When a rider changes from the small chainring to the large one, something on the large ring's frame side has to catch a link and lift the chain. That is this part. Four go in each ring, 40,000 a year.

The ring is aluminium, 2 mm thick at the pin's place. It has a 3.0 mm hole, a flat spot face 6 mm across on the frame side, and a 90° countersink 4.4 mm across on the outboard side, where nothing may stand out. Just inward of the spot face the ring's web is 1 mm higher, and the pin must rise above it to reach the link.

Changes are made with 250 N on the pedal, so a link can hang on one pin, 81 mm from the spindle, with about 540 N. Mud and salt are normal.

The pin must be fixed for good and flush outboard, so it is riveted: a soft steel, C10C, cold-headed, nickel-plated and then set in the ring.

A 2.9 mm shank slips into the 3.0 mm hole. It has 6.6 mm² of section, so 540 N gives 82 MPa of shear, which the soft steel bears.

The head is 5.5 mm across, which fits the 6 mm spot face and gives the rivet a shoulder to pull against. It is 1.7 mm thick and so stands 0.7 mm above the web next to it, where the link passes. Its edge is rounded R0.3. The tail spreads to 4.4 mm and fills the countersink, ending level with the outboard face.

CAD program (CadQuery, mm):

```python
"""Shift pin. Its tail is riveted into a countersink, flush with the ring's outboard face."""

import cadquery as cq

TOOTH_T = 2
HEAD_EDGE_R = 0.3
PIN_D = 2.9
PIN_HEAD_D = 5.5
PIN_HEAD_T = 1.7
PIN_CSK = 4.4


def headed(head_d, head_t, shank_d, length):
    """A flat head on z = 0, with its shank below."""
    head = (
        cq.Workplane("XY")
        .circle(head_d / 2)
        .extrude(head_t)
        .faces(">Z")
        .edges()
        .fillet(HEAD_EDGE_R)
    )
    shank = cq.Workplane("XY").circle(shank_d / 2).extrude(-length)
    return head.union(shank)


tail = (
    cq.Workplane("XZ")
    .polyline([
        (0, -TOOTH_T),
        (PIN_CSK / 2, -TOOTH_T),
        (PIN_D / 2, -TOOTH_T + (PIN_CSK - PIN_D) / 2),
        (0, -TOOTH_T + (PIN_CSK - PIN_D) / 2),
    ])
    .close()
    .revolve(360, (0, 0, 0), (0, 1, 0))
)

pin = headed(PIN_HEAD_D, PIN_HEAD_T, PIN_D, TOOTH_T).union(tail)

result = pin
```
